The right ear of a toy kitten sits on the rounded skin of the skull and is handled by children of three and up. Its axis leans 37 degrees outwards; from the point where that axis meets the skull, a 2.3 x 12 mm screw comes up from inside, parallel to the axis and 10 mm behind it, and the skull has an upright slot 2.2 mm wide in the same plane, 8 to 13 mm toward the crown. A separately coloured lining, a triangle about 20 mm wide and 20 mm high, must show at the front and is cemented from within. A child twisting the head by the ear pulls with about 7 N; 100,000 are made a year.

It must be light, white and free of visible screws, so it is a hollow ABS moulding with 1.6 mm walls. It tapers toward its tip, and its foot is cut to the skull's surface with a 0.05 mm gap.

One screw from inside holds it, in a 5 mm boss that stands in the hollow and merges with the shell. One screw alone would let the ear turn, so a tab 2 mm thick reaches down into the skull's slot and keys it.

The front has a triangular window, open at the foot, with its tip rounded to 1.2 mm. The lining is put in through the open foot and cemented behind the window's edge, so it can't be pulled out forwards. Shallow grooves, 0.6 mm wide, run round the rim and the back as decoration.

CAD program (build123d, mm):

```python
"""Right ear, drawn as the left one and mirrored at the end. Its axis is z and its front faces -y; the origin lies on the axis, 3.5 mm below the point where it meets the skull's outer skin."""

from functools import cache
from math import atan2, cos, degrees, dist, hypot, pi, radians, sin, tan
from build123d import *

X, Y, Z = Vector(1, 0, 0), Vector(0, 1, 0), Vector(0, 0, 1)


def bearing(start, end):
    return degrees(atan2(end[1] - start[1], end[0] - start[0]))


WALL = 2
THIN = 1.6
DRAFT = 0.7
SEAM = 0.05
GROOVE_W, GROOVE_DEEP = 0.6, 0.25
SCREW_D = 2.3
PILOT_D = 1.95
BOSS_D = 5
HEAD = ((-38, -24, 25, 24, 24, 0.04), (-26, -42, 37, 38.5, 38.5, 0.05), (-13, -52, 43.5, 45, 45, 0.05, 0.06), (0, -55, 45.5, 47, 47, 0.06, 0.06),
        (15, -47.5, 43.5, 44, 44, 0.06, 0.06), (29, -36, 37, 38, 38, 0.08, 0.04), (40, -20, 26, 26, 26, 0.07), (45.5, 3))
EAR = ((-14, -3, 30, 20, 20, 0.05, -0.3), (2, -2, 23, 17, 17, 0.05, -0.3), (14, -0.5, 15.5, 12, 12, 0.05, -0.3), (25, 1.5, 9.5, 6, 6, 0, -0.15), (30, 5))
EAR_ROOT, EAR_SPLAY, EAR_SCREW_Y, EAR_SEAT = (36, 0, 26), 37, 10, -0.5
EAR_WINDOW, EAR_LINE_Y, EAR_LINE_TOP, EAR_LINE_Z = ((-13, -9), (14, -9), (0.5, 23)), 4.5, 23, 13.5
EAR_TAB, EAR_TAB_REACH = (-12.5, -8.3), (3, 5)  # keys the ear against twisting: its edges, and where it ends in the skull and leaves it
EAR_PLACE = Plane(EAR_ROOT, X.rotate(Axis.Y, EAR_SPLAY), Z.rotate(Axis.Y, EAR_SPLAY))
SLOPE = tan(radians(DRAFT))


def smooth(knots, rows):
    """The natural cubic spline through rows of numbers, as a function of the distance along them."""
    steps = [b - a for a, b in zip(knots, knots[1:])]
    bends = [[0.0] * len(rows[0]) for _ in rows]
    for _ in range(25):
        for i, (g, h) in enumerate(zip(steps, steps[1:]), 1):
            bends[i] = [(6 * ((c - b) / h - (b - a) / g) - g * p - h * q) / (2 * (g + h)) for a, b, c, p, q in zip(*rows[i - 1:i + 2], bends[i - 1], bends[i + 1])]

    def row(s):
        i = min(max(sum(k <= s for k in knots) - 1, 0), len(steps) - 1)
        t = (s - knots[i]) / steps[i]
        return [a * (1 - t) + b * t + steps[i] ** 2 / 6 * (p * ((1 - t) ** 3 - 1 + t) + q * (t ** 3 - t)) for a, b, p, q in zip(*rows[i:i + 2], *bends[i:i + 2])]
    return row


def ring(points):
    return Wire([Edge.make_spline(points, periodic=True, parameters=list(range(len(points) + 1)))])


@cache
def body(rows, inset=0.0, along="z", sections=22, points=20):
    """A smooth solid lofted through rows of sections, or what lies inset mm under its surface."""
    table = [(r[0], (r[1] + r[2]) / 2, (r[2] - r[1]) / 2, (r[4] - r[3]) / 2, (r[4] + r[3]) / 2, r[5], sum(r[6:])) if len(r) > 2 else (*r, 0, 0, 0, 0, 0) for r in rows]
    past_tip = lambda part: [(a, b, -c, -d, -e, f, g) for a, b, c, d, e, f, g in part[::-1]]
    before, after = past_tip(table[1:]) * (len(rows[0]) == 2), past_tip(table[:-1]) * (len(rows[-1]) == 2)
    table, knots = before + table + after, [0]
    for a, b in zip(table, table[1:]):
        knots.append(knots[-1] + hypot(b[0] - a[0], (b[2] + b[4] - a[2] - a[4]) / 2))
    row, first, last = smooth(knots, table), knots[len(before)] + bool(before), knots[-1 - len(after)] - bool(after)

    def point(s, turn):
        at, middle, high, offset, wide, full, crown = row(s)
        u, v = cos(turn) * (1 + full * sin(turn) ** 2), sin(turn) * (1 + full * cos(turn) ** 2)
        x, across = wide * v + offset * v * v, middle + high * (u + crown * (1 - u * u))
        return Vector(x, across, at) if along == "z" else Vector(x, at, across)

    wires, axis = [], Z if along == "z" else Y
    for i in range(sections):
        s, outline = first + (last - first) * i / (sections - 1), []
        for turn in (2 * pi * (j / points - 0.15) for j in range(points)):
            inward = (point(s, turn + 0.01) - point(s, turn - 0.01)).cross(point(s + 0.1, turn) - point(s - 0.1, turn)).normalized()
            outline.append(point(s, turn) + inward * (inset if along == "z" else -inset))
        if i in (0, sections - 1):
            level = sum(p.dot(axis) for p in outline) / points
            outline = [p + axis * (level - p.dot(axis)) for p in outline]
        wires.append(ring(outline))
    return Solid.make_loft(wires)


def as_one(shape):
    return Compound([solid for item in (shape if isinstance(shape, list) else [shape]) for solid in item.solids()])


def less(shape, *tools):
    return as_one(shape.cut(*tools))


def both(shape, *tools):
    for tool in tools:
        shape = as_one(shape.intersect(tool))
    return shape


def block(x=(-200, 200), y=(-200, 200), z=(-200, 200), on=Plane.XY):
    """A box between the given limits."""
    low, high = Vector(min(x), min(y), min(z)), Vector(max(x), max(y), max(z))
    return on.location * Solid.make_box(*(high - low), Plane(low))


def turned(at, way, *profile):
    """A round feature about the line through at; the profile is (diameter, distance along way)."""
    plane, corners = Plane(at, z_dir=way), [(0, profile[0][1]), *profile, (0, profile[-1][1])]
    outline = Wire.make_polygon([plane.from_local_coords((d / 2 * cos(1), d / 2 * sin(1), h)) for d, h in corners])
    return Solid.revolve(Face(outline), 360, Axis(at, way))


def post(at, way, d, start, end):
    """A drafted round post, d across at start and growing toward end."""
    return turned(at, way, (d, start), (d + 2 * SLOPE * abs(end - start), end))


def rib(plane, across, along, start, end):
    """A drafted rib along the plane's x, growing from start toward end: across and along are its limits in y and z at start."""
    grow = SLOPE * abs(end - start)
    ends = [Wire.make_polygon([plane.from_local_coords((x, y, z)) for y, z in ((across[0] - g, along[0] - g), (across[1] + g, along[0] - g), (across[1] + g, along[1] + g), (across[0] - g, along[1] + g))]) for x, g in ((start, 0), (end, grow))]
    return Solid.make_loft(ends, ruled=True)


def fin(x, y, start, end, on=Plane.XY):
    """A drafted rib along z: x and y are its limits at start."""
    return on.location * rib(Plane((0, 0, 0), Z, Y), x, y, start, end)


def strokes(plane, start, end, lines, width=GROOVE_W):
    """Thin blades along polylines, to cut grooves with."""
    with BuildSketch() as blades:
        for line in lines:
            for a, b in zip(line, line[1:]):
                with Locations(((a[0] + b[0]) / 2, (a[1] + b[1]) / 2)):
                    SlotCenterToCenter(dist(a, b), width, rotation=bearing(a, b))
    return Compound([Solid.extrude(plane.offset(start).location * face, plane.z_dir * (end - start)) for face in blades.sketch.faces()])


def boss(at, way, length=40, d=BOSS_D):
    """The boss that a screw enters along way; at is the middle of its end."""
    return post(at, way, d, 0, length)


def pilot(at, way, depth):
    return turned(at, way, (SCREW_D + 0.1, -0.5), (SCREW_D + 0.1, 0), (PILOT_D, 0.4), (PILOT_D - 2 * SLOPE * (depth - 0.4), depth))


def head(inset):
    return body(HEAD, inset, "z", 26, 24)


def ear(inset):
    return body(EAR, inset, "z", 16, 20)


def under_ear(inset):
    """The head as the left ear sees it."""
    return EAR_PLACE.location.inverse() * head(inset)


def ear_triangle(grow, deep=-6):
    with BuildSketch() as triangle:
        Polygon(*EAR_WINDOW, align=None)
        fillet(triangle.vertices(), 1.2)
        if grow:
            offset(amount=grow, kind=Kind.ARC if grow > 0 else Kind.INTERSECTION)
    return Solid.extrude(Plane.XZ.offset(deep).location * triangle.sketch.face(), -Y * 14)


def ear_rim_line(width, deep):
    return less(strokes(Plane.YZ, -25, 25, [((EAR_LINE_Y, -12), (EAR_LINE_Y, EAR_LINE_TOP))], width), ear(deep))


def ear_back_line():
    """Round the back of the ear: its upper flank stands upright, so that it draws from the mould."""
    waist = both(ear(0), block(z=(-20, EAR_LINE_Z + GROOVE_W))).faces().sort_by(Axis.Z)[-1]
    return less(block(y=(EAR_LINE_Y, 30), z=(EAR_LINE_Z, EAR_LINE_Z + 1)), Solid.extrude(Pos(0, 0, -1) * waist, Z * 2))


@cache
def make_left_ear():
    at = (0, EAR_SCREW_Y, EAR_SEAT)
    with BuildPart() as shell:
        add(ear(0))
        add(ear_rim_line(GROOVE_W, GROOVE_DEEP - SEAM), mode=Mode.SUBTRACT)
        add(ear_back_line(), mode=Mode.SUBTRACT)
        add(ear(THIN), mode=Mode.SUBTRACT)
        add(both(boss(at, Z), ear(THIN / 2)))
        add(under_ear(-SEAM), mode=Mode.SUBTRACT)
        add(both(fin(EAR_TAB, (EAR_SCREW_Y - WALL / 2, EAR_SCREW_Y + WALL / 2), EAR_TAB_REACH[0], 20), ear(THIN / 2)))
        add([ear_triangle(0), pilot(Vector(at) + Z * 3, Z, 16.5)], mode=Mode.SUBTRACT)
    return shell.part


shape = make_left_ear()

with BuildPart() as piece:
    mirror(shape, Plane.YZ)

result = piece.part
```
